- The finger's contact with a small switch inside a pocket box. It is found and pressed by feel, through a cover.
- Datum: tip of the switch's plunger, which is 3.5 mm across, stands 7.4 mm out of the switch and moves 0.25 mm at 1.6 N.
- The cover's underside is 0.6 mm below the datum and its outer face 1.5 mm above. The hole is 7 mm across and opens into a shallow dish.
- A fall on a flat floor must not strike the button, and it must not come out through the hole.
- A post inside the cover limits the radius to 5 mm below the cover.
- It goes on before the cover does. 100,000 a year.

With only 0.25 mm of travel, the button should move with the plunger and have no guide of its own. It is a small ABS cap with a blind socket 3.6 mm across and 2.1 mm deep, pressed onto the 3.5 mm plunger. Three pointed ribs along the socket, 0.09 mm high with their tips on a 3.42 mm circle, do the gripping. A 0.3 mm chamfer starts it and bevels the ribs' ends.

A plain round socket of 3.42 mm is too tight: its 0.08 mm of interference grips with about 18 MPa, so the cap takes 70 N or more to push home, where a switch of this kind commonly bears about 30 N, and its wall stays strained by nearly 2%, enough to crack ABS in time. The ribs crush at roughly 15 N and still hold the cap.

The cap is 6.4 mm across at its base, which leaves 0.3 mm all round in the hole. Its top is 1.2 mm thick and ends 0.3 mm below the cover's face, with a rounded edge for the finger.

A 9 mm flange keeps it inside if the press fit ever lets go. It clears the cover by 0.3 mm and the nearby post by about 0.5 mm.

The tool parts under the flange, and a core pin with three fine grooves forms the socket and its ribs.

The model, in FreeCAD:

```python
"""Button, finger's side up. z = 0 is its open end, 2.1 mm below the tip of the plunger.

BOARD_Z and BUTTON_Z are heights above the box's underside.
"""

import FreeCAD as App
import Part
from FreeCAD import Vector

BOARD_T = 1.2
BOARD_Z = 3.5
BOARD_TOP = BOARD_Z + BOARD_T
SWITCH_H = 11
PLUNGER_D = 3.5
BUTTON_D, BUTTON_FLANGE, BUTTON_WALL, BUTTON_Z, BUTTON_GRIP = 6.4, 9, 1.2, 13.6, 0.08
BUTTON_SOCKET = BOARD_TOP + SWITCH_H - BUTTON_Z
SOCKET_D, RIB = 3.6, 0.3  # each crush rib is the corner of a square bar sunk in the wall, RIB across its corners


def make_button():
    height = BUTTON_SOCKET + BUTTON_WALL
    flange = Part.makeCylinder(BUTTON_FLANGE / 2, BUTTON_WALL)
    r = (PLUNGER_D - BUTTON_GRIP + RIB) / 2
    corners = [Vector(r + RIB / 2, 0, 0), Vector(r, RIB / 2, 0), Vector(r - RIB / 2, 0, 0), Vector(r, -RIB / 2, 0)]
    bar = Part.Face(Part.makePolygon(corners + corners[:1])).extrude(Vector(0, 0, BUTTON_SOCKET + BUTTON_WALL / 2))
    ribs = [bar.rotated(Vector(), Vector(0, 0, 1), a) for a in (45, 165, 285)]  # only their tips grip the plunger
    mouth = Part.makeCone(SOCKET_D / 2 + 0.3, SOCKET_D / 2 - 0.2, 0.5)  # 0.3 chamfer, carried on over the ribs' ends
    socket = Part.makeCylinder(SOCKET_D / 2, BUTTON_SOCKET)
    socket = socket.rotated(Vector(), Vector(0, 0, 1), 45)  # puts its seam inside a rib
    body = Part.makeCone(BUTTON_D / 2, BUTTON_D / 2 - 0.1, height)
    body = body.makeFillet(0.8, [e for e in body.Edges if e.CenterOfMass.z > height - 0.01])
    return body.fuse(flange).removeSplitter().cut(socket.cut(ribs)).cut(mouth)


result = make_button()
Part.show(result)
```
